Two of these upright side frames make one folding arm of a small quadcopter, and they guard its rotor when it hits a wall or lands inverted. Take the hinge axis as datum, with u outward and w up while the arm is level. The arm turns 90° down by hand, and must stop and hold lightly at both ends. It turns on a flat pin, 5 by 2 mm, of a 2 mm centre plate. That plate's edge lies at u -8.2 and carries a catch ramp that stands out 1.5 mm, to u -6.7.

Cross pieces 2 mm thick and 8 high lock in half their height: from below at u 29 and 49 (edge at w -14) and u 82 (w -8), from above at u 39 (w 32). A 65 mm propeller turns about u 39, 14 mm to the side, its blades at w 10 to 12. The tip takes 2 N upward and may reach u 95. We need 24,000 a year.

The blades must pass through this piece, so it becomes an arch over a straight rail with one large window. At blade height the window leaves about 5 mm towards the hinge and 8 towards the tip. It is laser-cut from 2 mm plywood, which needs no tooling for 24,000 flat pieces.

The eye is 16 mm across with a 5.6 mm hole. Two corners left in the hole meet the flat pin at 0 and 90 degrees, and the arch's root also lands on the centre plate when the arm is level. Two rim notches take the plate's ramp. One flank of each slopes, so a push makes the rib bend sideways and ride out.

Arch and rail are about 4 mm deep. Each cross piece's slot cuts 4 mm in, so the wood is deepened there: a lug under the crown, a gusset at the tip and a keel below. The slots are 2.1 mm wide, with nodes at 1.8 that crush and grip without glue.

The model, in FreeCAD:

```python
"""Rib, drawn lying flat: from the hinge axis X is u and Y is w; Z is the sheet's thickness."""

import math
import FreeCAD as App
import Part
from FreeCAD import Vector

PLY = 2  # measured on each batch of sheet; slots and notches follow it
SLOT = PLY + 0.1
NODE_GAP = PLY - 0.2  # between the crush nodes in a slot
NODE_AT, NODE_LONG = 1.4, 0.8  # from the slot's floor
LEAD_IN = 0.3
RIB_NOSE = 87.5
NOSE_R, NOSE_TOP_R = 3, 9
RAIL_BOTTOM, RAIL_TOP = -8, -4
CROWN_W, BAND = 32, 4.3
MOTOR_U = 39
TOE = 8.6  # the arch's root, which lands on the centre plate and stops the open arm
ARCH_END_W = 5.5
WINDOW_ROOT, WINDOW_NOSE = (1.5, 9), (83.5, 4.5)
GUSSET_U = (73, 79)
KEEL_BOTTOM, KEEL_HALF, KEEL_SLOPE = -14, 13, 4
LUG_HALF, LUG_SLOPE = 3, 2.5
EYE_R, EYE_HOLE = 8, 5.6
NOTCH_DEEP, NOTCH_PLAY = 1.5, 0.3
RAMP_FOOT, RAMP_ANGLES = 7, (5, 21)  # one flank of each notch climbs from this radius to the rim, so that the detent gives before the centre plate does
TIE_BAR = 4
TIE_HIGH = 8
NOSE_TIE_U = 82
MOTOR_TIE_PITCH = 20


def polar(radius, degrees):
    return radius * math.cos(math.radians(degrees)), radius * math.sin(math.radians(degrees))


def polyline(*points):
    return Part.makePolygon([Vector(u, w, 0) for u, w in points]).Edges


def arc(*points):
    """An arc through three points."""
    return Part.Arc(*[Vector(u, w, 0) for u, w in points]).toShape()


def midway(crown, foot):
    """The middle of the arc that leaves the crown level and comes down to the foot."""
    across, drop = foot[0] - crown[0], crown[1] - foot[1]
    radius = (across**2 + drop**2) / (2 * drop)
    half = math.atan2(across, radius - drop) / 2
    return crown[0] + radius * math.sin(half), crown[1] - radius + radius * math.cos(half)


def sheet(edges):
    """A piece of the sheet's thickness inside a closed run of edges."""
    return Part.Face(Part.Wire(edges)).extrude(Vector(0, 0, PLY))


def corners(solid, *places):
    """The upright edges of a solid that lie nearest to these places."""
    upright = [e for e in solid.Edges if len(e.Vertexes) == 2 and abs(e.BoundBox.ZLength - PLY) < 0.01]
    return [min(upright, key=lambda e: e.CenterOfMass.distanceToPoint(Vector(u, w, PLY / 2))) for u, w in places]


def node(at):
    """A crush node on a slot's wall, from below to above at."""
    return [(wide / 2, at + along * NODE_LONG) for wide, along in ((SLOT, -1), (NODE_GAP, -0.5), (NODE_GAP, 0.5), (SLOT, 1))]


def lap_slot(deep, nodes=True):
    """A slot from y = 0 up to deep with a lead-in: a pair of nodes grips the sheet, or plain walls just take it."""
    wall = (SLOT if nodes else PLY) / 2
    half = [(wall + LEAD_IN, -1), (wall + LEAD_IN, 0), (wall, LEAD_IN), *node(deep - NODE_AT) * nodes, (wall, deep)]
    return half + [(-x, y) for x, y in reversed(half)]


toe, arch_end = (-TOE, PLY / 2), (RIB_NOSE, ARCH_END_W)
keel = [(MOTOR_U + KEEL_HALF + KEEL_SLOPE, RAIL_BOTTOM), (MOTOR_U + KEEL_HALF, KEEL_BOTTOM),
        (MOTOR_U - KEEL_HALF, KEEL_BOTTOM), (MOTOR_U - KEEL_HALF - KEEL_SLOPE, RAIL_BOTTOM)]
gusset = [(GUSSET_U[1], RAIL_BOTTOM + TIE_HIGH), (GUSSET_U[0], RAIL_TOP)]
lug_w = CROWN_W - TIE_HIGH
lug = [(MOTOR_U - LUG_HALF, lug_w), (MOTOR_U + LUG_HALF, lug_w),
       (MOTOR_U + LUG_HALF + 1.5 * LUG_SLOPE, lug_w + 1.5 * TIE_BAR), (MOTOR_U - LUG_HALF - 1.5 * LUG_SLOPE, lug_w + 1.5 * TIE_BAR)]
floor, flank, stop = NOTCH_DEEP - EYE_R, PLY / 2 + NOTCH_PLAY, (PLY + EYE_HOLE) / 2
ramp = [polar(RAMP_FOOT, 180 + RAMP_ANGLES[0]), polar((RAMP_FOOT + EYE_R) / 2, 180 + sum(RAMP_ANGLES) / 2), polar(EYE_R, 180 + RAMP_ANGLES[1])]
folded_ramp = [(w, u) for u, w in ramp]

# two corners are left standing: the flat pin stops on them, open and folded
eye = Part.makeCylinder(EYE_HOLE / 2, PLY).rotated(Vector(0, 0, 0), Vector(0, 0, 1), -45)  # the seam goes with a corner
for u, w in ((-stop, stop), (stop, -stop)):
    eye = eye.cut(Part.makeBox(EYE_HOLE, EYE_HOLE, PLY, Vector(u - EYE_HOLE / 2, w - EYE_HOLE / 2, 0)))

window_crown = (MOTOR_U, CROWN_W - BAND)
window = sheet([
    arc(window_crown, midway(window_crown, WINDOW_NOSE), WINDOW_NOSE),
    *polyline(WINDOW_NOSE, *gusset, (EYE_R, RAIL_TOP), (EYE_R, 0)),
    arc((EYE_R, 0), polar(EYE_R, 30), polar(EYE_R, 60)),
    *polyline(polar(EYE_R, 60), WINDOW_ROOT),
    arc(WINDOW_ROOT, midway(window_crown, WINDOW_ROOT), window_crown),
])
window = window.cut(sheet(polyline(*lug, lug[0])))
window = window.makeFillet(2, corners(window, WINDOW_ROOT, WINDOW_NOSE, (EYE_R, RAIL_TOP), gusset[1], *lug[:2]))
window = window.makeFillet(2, corners(window, (MOTOR_U - LUG_HALF - LUG_SLOPE, CROWN_W - BAND), (MOTOR_U + LUG_HALF + LUG_SLOPE, CROWN_W - BAND)))

crown = (MOTOR_U, CROWN_W)
rib = sheet([
    arc(crown, midway(crown, arch_end), arch_end),
    *polyline(arch_end, (RIB_NOSE, RAIL_BOTTOM), *keel, (flank, RAIL_BOTTOM)),
    *polyline((flank, RAIL_BOTTOM), (flank, floor), (folded_ramp[0][0], floor), folded_ramp[0]),  # the notch that holds the arm folded
    arc(*folded_ramp),
    arc(folded_ramp[-1], polar(EYE_R, 225), ramp[-1]),
    arc(*reversed(ramp)),
    *polyline(ramp[0], (floor, ramp[0][1]), (floor, PLY / 2), toe),  # the notch that holds it open
    arc(toe, midway(crown, toe), crown),
])
rib = rib.makeFillet(NOSE_TOP_R, corners(rib, arch_end))
rib = rib.makeFillet(NOSE_R, corners(rib, (RIB_NOSE, RAIL_BOTTOM), *keel))
rib = rib.cut(window).cut(eye)

slot_points = lap_slot(TIE_BAR)
slot = sheet(polyline(*slot_points, slot_points[0]))
for u, w, turn in ((MOTOR_U - MOTOR_TIE_PITCH / 2, KEEL_BOTTOM, 0), (MOTOR_U + MOTOR_TIE_PITCH / 2, KEEL_BOTTOM, 0),
                   (NOSE_TIE_U, RAIL_BOTTOM, 0), (MOTOR_U, CROWN_W, 180)):
    place = App.Placement(Vector(u, w, 0), App.Rotation(Vector(0, 0, 1), turn))
    rib = rib.cut(slot.transformed(place.toMatrix()))

result = rib.removeSplitter()
Part.show(result)
```
